The tail of a servo motor holds a resolver that must stay clean and dry, IP54, while a fan blows straight at it. We need the cover.

Datum is the floor of a recess in the motor's end shield, on the axis. The recess is 156.6 mm across and 2 mm deep, and the cover sits in it on a flat gasket that is 1.2 thick when squeezed. Four M4 threads lie on a 72 mm radius at 45°. Inside, the shaft's tail turns and ends 30.3 behind the datum; the resolver is 52 across. Its cable passes back through a slot in the shield that reaches a radius of 62.5. The fan's wire guard begins 51 behind the datum, and its air has to get round the cover into a duct outside it with little loss. The surroundings reach about 95 °C. Build 10,000 a year.

The shape follows the air. From a flat crown of about 28 mm radius the wall slopes out to 66 mm at the foot, so the fan's stream is turned outward into the duct and does not hit a flat end.

Die casting in A380 gives that cone, the flange and the screw holes in one shot, with no machining. The slope is its own draft. Walls are 2.5 mm; the flange is 4 mm, to press evenly on the gasket between only four screws.

At 156 mm the flange has 0.3 mm of play all round in its recess. The foot's inside radius is 63.5, just outside the cable slot. The cover is 36 high. With the gasket its inside lies 34.7 behind the datum, which leaves 4.4 mm to the turning shaft, and nearly 14 mm remain outside it for the air.

The part in build123d (millimetres):

```python
"""Resolver cover. Its face on the gasket lies on z = 0, 1.2 behind the datum, and its crown points to -z."""

import math
from build123d import *

PIN_DRAFT = 3
CLEAR = {3: 3.4, 4: 4.5, 5: 5.5, 6: 6.6, 8: 9, 10: 11}  # ISO 273 medium
COVER_D = 156
COVER_FLANGE = 4
COVER_H = 36
COVER_WALL = 2.5
COVER_FOOT_R = 66
COVER_SKIRT = 10
COVER_TOP_R = 28
COVER_SCREW_R = 72


def tan(degrees):
    return math.tan(math.radians(degrees))


def polar(r, degrees):
    return r * math.cos(math.radians(degrees)), r * math.sin(math.radians(degrees))


def circle_of(r, count, first=45):
    return [polar(r, first + 360 / count * k) for k in range(count)]


COVER_SCREWS = circle_of(COVER_SCREW_R, 4)


def polygon(points, plane=Plane.XY):
    """A closed outline; a third number rounds that corner."""
    with BuildSketch(plane) as outline:
        with BuildLine():
            Polyline(*[p[:2] for p in points], close=True)
        make_face()
        for p in points:
            if len(p) > 2:
                fillet(outline.vertices().sort_by_distance((p[0], p[1], 0))[0], p[2])
    return outline.sketch


def section(*points):
    """Half of a round piece, as radius and z."""
    return polygon(points, Plane.XZ)


def cored(d, tip, root):
    """A cast hole along z, d across at its tip and drafted toward its root."""
    with BuildPart() as pin:
        revolve(section((0, tip), (d / 2, tip), (d / 2 + abs(root - tip) * tan(PIN_DRAFT), root), (0, root)), Axis.Z)
    return pin.part


def cover_hole():
    return cored(CLEAR[4], 0, -COVER_FLANGE)


w, r = COVER_WALL, COVER_FOOT_R
with BuildPart() as cover:
    revolve(section((r - w, 0), (COVER_D / 2, 0), (COVER_D / 2 - 0.25, -COVER_FLANGE, 1), (r, -COVER_FLANGE, 1), (r - 0.5, -COVER_SKIRT, 5),
                    (COVER_TOP_R, -COVER_H, 10), (0, -COVER_H), (0, w - COVER_H), (COVER_TOP_R - 0.7, w - COVER_H, 10 - w),
                    (r - w - 0.6, 1.4 - COVER_SKIRT, 5 - w)), Axis.Z)
    with Locations(*COVER_SCREWS):
        add(cover_hole(), mode=Mode.SUBTRACT)

result = cover.part
```
